A hanger in the upper left corner of a white bathroom cabinet needs hiding, while its two screws stay within reach of a screwdriver. Depths are from the cabinet's front edge, heights from the depth screw's axis, widths from the side panel. The hanger's body is 13.4 mm wide and fills depths 46 to 111 and heights -16.7 to 15.3. It has two 3 mm holes, 4.5 deep, in its face at depth 65, height 11.1 and depth 76, height -13.5. The depth screw's 8 mm head, at width 6.7, reaches forward to depth 43; the height screw's head is at depth 66, height -12.5, and its driver comes from the front and below at 25 degrees. The top panel is at height 17.5. The back panel, at depth 107, has an opening 18 mm wide down to height -16.5, which must not show. The cover bears no load; 20,000 a year are wanted.

Since it bears nothing, the cover is a thin shell of white ABS, injection moulded with 1.5 mm walls and draft. It needs no paint and stands up to steam.

It stands 15 mm out from the side, just over the hanger, and ends 0.5 mm below the top panel. At the rear a flange widens it to 20 mm, 2 mm more than the opening in the back panel.

The front has a 7 x 6.5 mm slot in line with the depth screw, smaller than the screw's 8 mm head. A 5.5 mm slot would be too narrow for the driver: a size 2 cross-head driver widens to its 6 mm shank within 4 mm of its tip, and with the tip 2.4 mm deep in the head, the cover's front is 4.4 mm from the tip. The underside slopes down to the rear, and a 12 mm mouth in it admits the driver of the height screw. This mouth runs out through the cover's face, so the mould forms it in its own direction of opening. It ends just behind the bend where the slope levels out. A 10 mm mouth from the same front edge would be too short: its rear edge would come within 2.1 mm of the screw's axis, where the size 2 cross-head driver for this M4 screw already reaches out about 3 mm, so the driver would foul the edge by some 0.9 mm. At 12 mm the edge is 3.3 mm from the axis, and the driver's 6 mm shank passes with 0.3 mm to spare; 11.5 mm would leave it only 0.1 mm.

Two ribbed studs, 4 mm long, push into the hanger's holes by hand. Their grip is slight and should be tried on samples.

The part in OpenSCAD (millimetres):

```openscad
// Left cover.

$fn = 96;
eps = 0.01;

BACK_Y = 107;
// ribs that hold pegs and studs with a finger's force
RIB_R = 0.4;
RIB_PROUD = 0.05;
RIB_LEAD = 1;
DRAFT = 1;
HANGER_OFF = 6.7;
COVER_FRONT = 41;
COVER_T = 15;
COVER_WALL = 1.5;
COVER_UP = 17;
COVER_DOWN = 18.5;
COVER_CHIN = 10;
COVER_HEEL = 63;
COVER_FLANGE = 5;
COVER_R = 2;
ACCESS = [7, 6.5];  // the slot passes a driver's 6 mm shank
// the opening in the chin, for the height screw's driver
MOUTH_AT = 0.772;
MOUTH_L = 12;
MOUTH_DEPTH = 1.8;
MOUTH_SILL = 3.4;
CORE_UP = 15.3;
CORE_BOSS_R = 4.2;
CORE_BOSS_Z = CORE_UP - CORE_BOSS_R;
STUDS = [[65, CORE_BOSS_Z], [76, -13.5]];
STUD_D = 3;
STUD_L = 4;
STUD_PLAY = 0.15;
LEFT = 1;
RIGHT = -1;

hand = LEFT;

chin = [COVER_FRONT, -COVER_CHIN];
heel = [COVER_HEEL, -COVER_DOWN];

function heading(vector) = atan2(vector.y, vector.x);

// A drafted peg that points to -z, with four straight ribs that bite into its hole
module ribbed_peg(d, length, hole_d) {
    slope = tan(DRAFT / 2);
    bevel = 0.3;
    rotate_extrude()
        polygon([
            [0, eps],
            [d / 2, eps],
            [d / 2, 0],
            [d / 2 - (length - bevel) * slope, bevel - length],
            [d / 2 - length * slope - bevel, -length],
            [0, -length],
        ]);
    for (angle = [45 : 90 : 315])
        rotate(angle)
            translate([hole_d / 2 + RIB_PROUD - RIB_R, 0, 0])
                rotate_extrude()
                    polygon([
                        [0, eps],
                        [RIB_R, eps],
                        [RIB_R, 2 * RIB_LEAD - length],
                        [RIB_R / 4, RIB_LEAD - length],
                        [0, RIB_LEAD - length],
                    ]);
}

// A drafted round corner, r at z = 0, with its top edge rounded
module corner_post(r, height, edge_r, below) {
    a = DRAFT / 2;
    steps = 24;
    arc_z = height - edge_r;
    arc_x = r - arc_z * tan(a) - edge_r / cos(a);
    rotate_extrude()
        polygon(concat(
            [[0, -below], [r + below * tan(a), -below]],
            [for (i = [0 : steps])
                let (t = a + (90 - a) * i / steps)
                [arc_x + edge_r * cos(t), arc_z + edge_r * sin(t)]],
            [[0, height]]
        ));
}

// The cover's outside, or its hollow; below extends it under z = 0.
module cover_block(inset, end, below = 0) {
    chin = [COVER_FRONT + inset, 0.7 * inset - COVER_CHIN];
    heel = [COVER_HEEL + inset / 5, inset - COVER_DOWN];
    top = COVER_UP - inset;
    r = COVER_R + 0.5 - inset;
    slant = heading(heel - chin);
    centres = [
        chin + r * [1, tan(45 + slant / 2)],
        heel + r * [-tan(slant / 2), 1],
        [end, heel.y + r],
        [end, top - r],
        [chin.x + r, top - r],
    ];
    difference() {
        hull()
            for (p = centres)
                translate(p)
                    corner_post(r, COVER_T - inset, COVER_R - inset, below);
        // the drafted end, with sharp edges
        translate([end, 0, 0])
            rotate([0, -DRAFT / 2, 0])
                translate([0, -COVER_DOWN - 1, -1])
                    cube([2 * COVER_R, COVER_UP + COVER_DOWN + 2, COVER_T + 2]);
    }
}

// the flange hides the notch in the back
module flange() {
    size = [COVER_WALL, COVER_UP + COVER_DOWN - 0.4];
    height = COVER_R + COVER_FLANGE;
    narrowing = 2 * height * tan(DRAFT);
    translate([BACK_Y - 0.2 - COVER_WALL / 2, (COVER_UP - COVER_DOWN) / 2, COVER_T - COVER_R])
        linear_extrude(height, scale = [1 - narrowing / size.x, 1 - narrowing / size.y])
            square(size, center = true);
}

module access() {
    translate([COVER_FRONT - eps, 0, HANGER_OFF])
        hull()
            for (side = [-1, 1])
                translate([0, side * (ACCESS[0] - ACCESS[1]) / 2, 0])
                    rotate([0, 90, 0])
                        cylinder(d = ACCESS[1], h = 2 * COVER_WALL + eps);
}

module mouth() {
    mouth_at = chin + (heel - chin) * MOUTH_AT;
    r = 0.5;
    height = COVER_T - MOUTH_SILL + eps;
    translate([mouth_at.x, mouth_at.y, MOUTH_SILL])
        rotate(heading(heel - chin))
            hull()
                for (x = [-1, 1], y = [-1, 1])
                    translate([x * (MOUTH_L / 2 - r), y * (MOUTH_DEPTH + 0.5 - r), 0])
                        cylinder(r1 = r, r2 = r + height * tan(DRAFT), h = height);
}

module cover() {
    difference() {
        union() {
            difference() {
                union() {
                    cover_block(0, BACK_Y);
                    flange();
                }
                cover_block(COVER_WALL, BACK_Y + 5, below = eps);
            }
            for (p = STUDS)
                translate([p.x, p.y, COVER_T - COVER_WALL])
                    ribbed_peg(STUD_D - STUD_PLAY, STUD_L, STUD_D);
        }
        access();
        mouth();
    }
}

if (hand == RIGHT)
    mirror([0, 1, 0]) cover();
else
    cover();
```
